We need one piece that is both the rear half of a blower's fan casing and the motor's front end shield. Datum: shaft axis, seam z = 0, this half on −z; mm.

Front half: round part r 76.5 about (4.5,2). Scroll rim r 71 at −66°, 86 at 0°, 87.5 at 40°, 96.5 at 90°, with half-depths 11, 16, 21, 25.5. Duct r 25.5 along y = 71 to x −95. Rebate 1.25 inside the skin, 2 deep. Screws 3.9 at (61,68) (−66,41.5) (−53,−55.5) (64,−58).
Nozzle coupling: over Ø39.8 × 20; two Ø4 pins, 8.5 from the shoulder, enter at the seam and turn 28°.
Fan: Ø130, 13,000 rpm, rear vanes to z −21.5, hub Ø17, narrowing to 16.4 at its end, z −24.5; its Ø12 metal sleeve runs on to the bearing at z −26. It sucks the motor's cooling air through this piece.
Bearing: 22 × 7, z −33 to −26, about 5 N radial.
Motor body: r 44.5, face z −42, tongue r 43.3 tapering to 42.8, 1.8 high; four 3.9 screws, r 38.5, from 45°.

Keep fingers out of the outlet. Yearly need: 100,000.

Bearing seat and motor joint must be concentric, so both are formed in the same half of the injection mould. PA6-GF30 V0 gives stiffness beside a hot motor.

The bearing pocket is 21.92 mm for a press fit. Its floor is the casing wall, where a 19.5 mm hole leaves a 1.2 mm shoulder for the outer ring and 1.5 mm round the fan's hub. Ribs tie the pocket to the four screw bosses. A collar receives the motor body's tapered tongue.

The screw heads sit at z −27, so they end just below the wall that the vanes sweep. Four curved slots, 6 mm wide at r 18, pass the cooling air near the hub, where the vanes' suction is strongest.

Walls are 2.5 mm. A tongue 0.95 mm thick and 1.8 mm high locates the front half. Three blades cross the outlet. Their gaps reach about 7 mm, which stops a finger but not a thin rod.

The model, in CadQuery:

```python
"""Inner volute half."""

import math
import cadquery as cq

WALL, DRAFT, RIB_DRAFT = 2.5, 1, 0.6
LIP_HIGH = 1.8
LIP = (1.4, 2.35)
PILOT, CLEAR, BOSS = {3.5: 2.9, 3.9: 3.2}, {3.5: 3.8, 3.9: 4.3}, {3.5: 7, 3.9: 7.8}  # for thread-forming screws
DISC_AT, DISC_R, DISC_H, DISC_EDGE = (4.5, 2), 76.5, 26, 13
DUCT_Y, DUCT_R, DUCT_END = 71, 25.5, -95
SCROLL = [(-66, 71, 11), (-45, 77.5, 12.5), (-22, 83.5, 14), (0, 86, 16), (20, 86.5, 18.5), (40, 87.5, 21), (58, 90.5, 23), (75, 94, 24.5), (90, 96.5, 25.5)]  # angle, radius, height
SCALLOP_R, SCALLOP_OUT = 15, 1.5
DISC_SCALLOPS, SCROLL_SCALLOPS = range(162, 211, 12), range(-12, 31, 14)  # their angles
LUGS, LUG_D, LUG_OUTER, LUG_INNER, LUG_FLARE = [(61, 68), (-66, 41.5), (-53, -55.5), (64, -58)], 9, 4, 10, 22
SPIGOT_D, SPIGOT_L = 39.8, 20  # inlet and outlet take the same nozzle
BLADE_PITCH, BLADE_T = 9.2, 2.4  # finger guard in the outlet
PIN_D, PIN_AT, TWIST = 4, 8.5, 28  # bayonet
DRUM_R = 44.5
DRUM_TOP = -42
REGISTER = (DRUM_R - WALL + 0.15, DRUM_R - 1.2, DRUM_R - 1.7)  # the drum's tapered tongue sets the bearings in line: bore, root, tip
TIES, TIE_R, TIE_FIRST, TIE_SEAT = 4, 38.5, 45, -27
FRONT_BEARING = (8, 22, 7)
HUB_NOSE = -DISC_H  # where the impeller's sleeve bears on the front bearing
FRONT_Z = HUB_NOSE - FRONT_BEARING[2]
SEAT_TIGHT = 0.08
HUB_HOLE, COOLING_R = 19.5, 18


def polar(r, angle):
    return r * math.cos(math.radians(angle)), r * math.sin(math.radians(angle))


def lean(height, draft=DRAFT):
    return abs(height) * math.tan(math.radians(draft))


def at(x, y, angle=0):
    """A place on the seam, turned about z."""
    return cq.Location((x, y, 0), (0, 0, angle))


def post(d, root, tip, draft=RIB_DRAFT):
    """A drafted round along z, d across at its tip."""
    return cq.Solid.makeCone(d / 2 + lean(tip - root, draft), d / 2, abs(tip - root), cq.Vector(0, 0, root), cq.Vector(0, 0, tip - root))


def pilot(screw, mouth, floor):
    """The cored hole for a thread-forming screw."""
    return post(PILOT[screw] - 2 * lean(mouth - floor, RIB_DRAFT), mouth, floor)


def block(length, width, root, tip, draft=RIB_DRAFT):
    """A drafted block along z, length x width at its tip."""
    more = 2 * lean(tip - root, draft)
    base = cq.Plane(origin=(0, 0, root), xDir=(1, 0, 0), normal=(0, 0, tip - root))
    return cq.Workplane(base).rect(length + more, width + more).extrude(abs(tip - root), taper=draft).val()


def rib(a, b, root, tip, thick=1.3):
    dx, dy = b[0] - a[0], b[1] - a[1]
    place = at(a[0] + dx / 2, a[1] + dy / 2, math.degrees(math.atan2(dy, dx)))
    return block(math.hypot(dx, dy), thick, root, tip).moved(place)


def turned(profile):
    """A profile of (radius, z) revolved about z."""
    return cq.Workplane("XZ").polyline(profile).close().revolve(360, (0, 0, 0), (0, 1, 0)).val()


def finer(rows, steps=3):
    """Rows at finer steps, on smooth curves through the given ones."""
    rows = [[2 * a - b for a, b in zip(*rows[:2])], *rows, [2 * b - a for a, b in zip(*rows[-2:])]]
    blend = lambda t, a, b, c, d: b + t * (c - a + t * (2 * a - 5 * b + 4 * c - d + t * (3 * (b - c) + d - a))) / 2
    return [[blend(i / steps, *v) for v in zip(*rows[k:k + 4])] for k in range(len(rows) - 3) for i in range(steps)] + [rows[-2]]


def arched(rows, inset, full):
    """A loft of drafted arches from a left rail to a right rail, sunk by inset. full: 0.55 is round, 1 nearly square."""
    rows, sections = finer(rows), []
    for before, row, after in zip([rows[0], *rows], rows, [*rows[1:], rows[-1]]):
        feet = []
        for k, side in ((0, 1), (2, -1)):
            way = cq.Vector(after[k] - before[k], after[k + 1] - before[k + 1], 0).normalized()
            feet.append(cq.Vector(row[k], row[k + 1], -1) + cq.Vector(way.y, -way.x, 0) * (side * inset))
        middle, rise = (feet[0] + feet[1]) * 0.5, cq.Vector(0, 0, row[4] - inset + 1)
        sides = [
            cq.Edge.makeBezier([p, p + (rise + (middle - p).normalized() * lean(rise.z)) * full, middle + rise + (p - middle) * full, middle + rise])
            for p in feet
        ]
        sections.append(cq.Wire.assembleEdges([*sides, cq.Edge.makeLine(*feet)]))
    return cq.Solid.makeLoft(sections)


def above_seam(body):
    return body.intersect(cq.Workplane("XY").box(400, 400, 100, centered=(True, True, False)))


OUTLET = cq.Location((DUCT_END, DUCT_Y, 0), (0, -90, 0))  # z runs out along the nozzle
SPIGOT_BORE = SPIGOT_D - 2 * WALL
TIE_SCREWS = [polar(TIE_R, TIE_FIRST + k * 360 / TIES) for k in range(TIES)]


def volute(inset):
    """One side of the casing, solid: a round disc, and a scroll that grows out of it into the duct."""
    rows = [(x, DUCT_Y + DUCT_R, x, DUCT_Y - DUCT_R, DUCT_R) for x in range(-100, 0, 20)]
    rows += [(*polar(r, angle), *polar(r - 2 * high, angle), high) for angle, r, high in SCROLL[::-1]]
    shoulder = [(0, 3), (DUCT_R - 1.5 - inset, -0.5), (DUCT_R + 2.5 - inset, -4), (32, -4), (32, 15), (0, 15)]
    body = (
        cq.Workplane("XY", origin=(*DISC_AT, -2))
        .circle(DISC_R - inset)
        .extrude(DISC_H + 2 - inset, taper=1.5)
        .edges(">Z")
        .fillet(DISC_EDGE - inset)
        .union(arched(rows, inset, 0.555))
        .cut(turned(shoulder).moved(OUTLET * cq.Location((0, 0, -inset))))
    )
    return above_seam(body)


def seam(inset, high):
    """The volute's outline on its seam, sunk by inset, as a slab on z = 0."""
    face = volute(inset).faces("<Z").val()
    return cq.Workplane(obj=cq.Solid.extrudeLinear(face, cq.Vector(0, 0, high)))


def lip():
    """The tongue of the far half, which stands in the near half's rebate."""
    return seam(LIP[0], LIP_HIGH).cut(seam(LIP[1], LIP_HIGH))


def scallop(high):
    section = (
        cq.Sketch()
        .polygon([(0, -1), (SCALLOP_R, -1), (SCALLOP_R - lean(high, 2), high), (0, high), (0, -1)])
        .vertices(">(1,1,0)")
        .fillet(DISC_EDGE)
    )
    return cq.Workplane("XZ").placeSketch(section).revolve(360, (0, 0, 0), (0, 1, 0)).val()


def outlet_bore():
    r = SPIGOT_BORE / 2
    return turned([(0, -4.5), (r + 3, -4.5), (r, 0), (r - 0.3, SPIGOT_L + 2), (0, SPIGOT_L + 4)]).moved(OUTLET)


def outlet_guard():
    # Three blades across the outlet keep a finger from the impeller when the nozzle is off
    return [rib((DUCT_END - 0.5, DUCT_Y + y), (DUCT_END - 5.8, DUCT_Y + y), -math.sqrt((SPIGOT_BORE / 2 + 1.2) ** 2 - y**2), 0, BLADE_T) for y in (-BLADE_PITCH, 0, BLADE_PITCH)]


def outlet_slots(side):
    """Two ways in along the seam, and this half's locking slot, whose end stops the nozzle's pin."""
    r = SPIGOT_D / 2
    end = r * math.sin(math.radians(TWIST) + math.asin(PIN_D / 2 / r))
    slots = cq.Workplane(obj=block(PIN_D + 0.2, 11, -1, end, 3).moved(at(DUCT_END - PIN_AT, DUCT_Y + side * (r - 3))))
    for way in (1, -1):
        slots = slots.union(block(10.4 + PIN_D, 6, -1, PIN_D / 2 + 0.3, 3).moved(at(DUCT_END - PIN_AT - 5, DUCT_Y + way * (r - 1))))
    return slots


def lug_plate():
    """A lug about its screw; its flanks flare toward the casing, along -x."""
    tangent, long = polar(LUG_D / 2 + 0.2, 90 - LUG_FLARE), 13
    foot = (-long, tangent[1] + lean(long + tangent[0], LUG_FLARE))
    return (
        cq.Workplane("XY", origin=(0, 0, -1))
        .moveTo(*tangent)
        .lineTo(*foot)
        .lineTo(foot[0], -foot[1])
        .lineTo(tangent[0], -tangent[1])
        .threePointArc((LUG_D / 2 + 0.2, 0), tangent)
        .close()
        .extrude(LUG_OUTER + 1, taper=DRAFT)
        .val()
    )


def volute_half(side):
    """What both halves share, drawn above the seam."""
    r = SPIGOT_D / 2
    half = volute(0)
    for angle in DISC_SCALLOPS:
        half = half.union(scallop(DISC_H - 3).moved(at(*DISC_AT, angle) * at(DISC_R + SCALLOP_OUT - SCALLOP_R, 0)))
    for angle in SCROLL_SCALLOPS:
        _, rim, high = min(finer(SCROLL, 20), key=lambda row: abs(row[0] - angle))
        half = half.union(scallop(high - 1.5).moved(at(*polar(rim + SCALLOP_OUT - SCALLOP_R, angle))))
    for x, y in LUGS:
        lug = at(x, y, math.degrees(math.atan2(y, x)))
        half = half.union(lug_plate().moved(lug))
        if side < 0:
            half = half.union(post(LUG_D - 0.4, 1, LUG_INNER).moved(lug))
            half = half.union(rib((0, 0), (-12, 0), 1, LUG_INNER - 0.5, 2.5).moved(lug))
    spigot = turned([(0, -1.5), (r, -1.5), (r, 0), (r - 0.3, SPIGOT_L - 1.5), (r - 1.2, SPIGOT_L - 0.2), (0, SPIGOT_L + 1.5)])
    half = above_seam(half.union(spigot.moved(OUTLET)))
    return half.cut(volute(WALL)).cut(outlet_slots(side))


def tie_boss(root):
    """A boss on the drum's wall, for a screw between the inner half and the motor housing."""
    boss = cq.Workplane(obj=post(BOSS[3.9], root, DRUM_TOP)).union(rib((0, 0), (DRUM_R - TIE_R - 1.6, 0), root, DRUM_TOP, 5.5))
    return boss.val().moved(at(TIE_R, 0))


def register(more=0):
    (bore, root, tip), top = REGISTER, DRUM_TOP + LIP_HIGH + more
    return turned([(bore - 2 * more, DRUM_TOP), (root + more / 3, DRUM_TOP), (tip, top), (bore - 2 * more, top)])


def bearing_seat(d, floor, mouth):
    """The pocket for the bearing, with a lead-in."""
    return turned([(0, floor), (d / 2, floor), (d / 2, mouth + math.copysign(0.8, floor - mouth)), (d / 2 + 0.5, mouth), (0, mouth)])


def head_wells():
    """The housing screws' heads lie below the wall that the back vanes sweep."""
    return [post(7.9, -DISC_H + WALL + 1, TIE_SEAT, 2).moved(at(*screw)) for screw in TIE_SCREWS]


def cooling_slot(width=6, half_angle=25):
    """A slot along an arc about the hub, through the wall."""
    inner, outer = COOLING_R - width / 2, COOLING_R + width / 2
    x, y = polar(COOLING_R, half_angle)
    dx, dy = polar(width / 2, half_angle + 90)
    return (
        cq.Workplane("XY", origin=(0, 0, -DISC_H))
        .moveTo(*polar(outer, -half_angle))
        .threePointArc((outer, 0), polar(outer, half_angle))
        .threePointArc((x + dx, y + dy), polar(inner, half_angle))
        .threePointArc((inner, 0), polar(inner, -half_angle))
        .threePointArc((x + dx, -y - dy), polar(outer, -half_angle))
        .close()
        .extrude(WALL)
    )


root = -DISC_H + 1
half = volute_half(-1).mirror("XY").union(lip()).cut(outlet_bore())
for blade in outlet_guard():
    half = half.union(blade)
for x, y in LUGS:
    half = half.cut(pilot(3.9, 0, -LUG_INNER - 0.5).moved(at(x, y)))
half = half.union(turned([(DRUM_R - WALL - 0.3, root), (DRUM_R, root), (DRUM_R - 0.2, DRUM_TOP), (DRUM_R - WALL - 0.1, DRUM_TOP)]))  # collar for the motor housing
half = half.union(post(FRONT_BEARING[1] + 2 * WALL, root, FRONT_Z - 0.8))
for k in range(TIES):
    turn = at(0, 0, TIE_FIRST + k * 360 / TIES)
    tie = turn * at(TIE_R, 0)
    half = (
        half.union(tie_boss(root).moved(turn))
        .union(post(11.3, root, TIE_SEAT - 2).moved(tie))
        .union(rib((12.5, 0), (TIE_R - 3, 0), root, FRONT_Z).moved(turn))
        .cut(post(CLEAR[3.9] - 0.2, DRUM_TOP, TIE_SEAT).moved(tie))
    )
for well in head_wells():
    half = half.cut(well)
half = half.cut(register(0.15))
half = half.cut(bearing_seat(FRONT_BEARING[1] - SEAT_TIGHT, HUB_NOSE, FRONT_Z - 0.8))
half = half.cut(cq.Workplane("XY", origin=(0, 0, -DISC_H)).circle(HUB_HOLE / 2).extrude(WALL))
for angle in range(0, 360, 90):
    half = half.cut(cooling_slot().rotate((0, 0, 0), (0, 0, 1), angle))  # the impeller draws the motor's cooling air through these

result = half
```
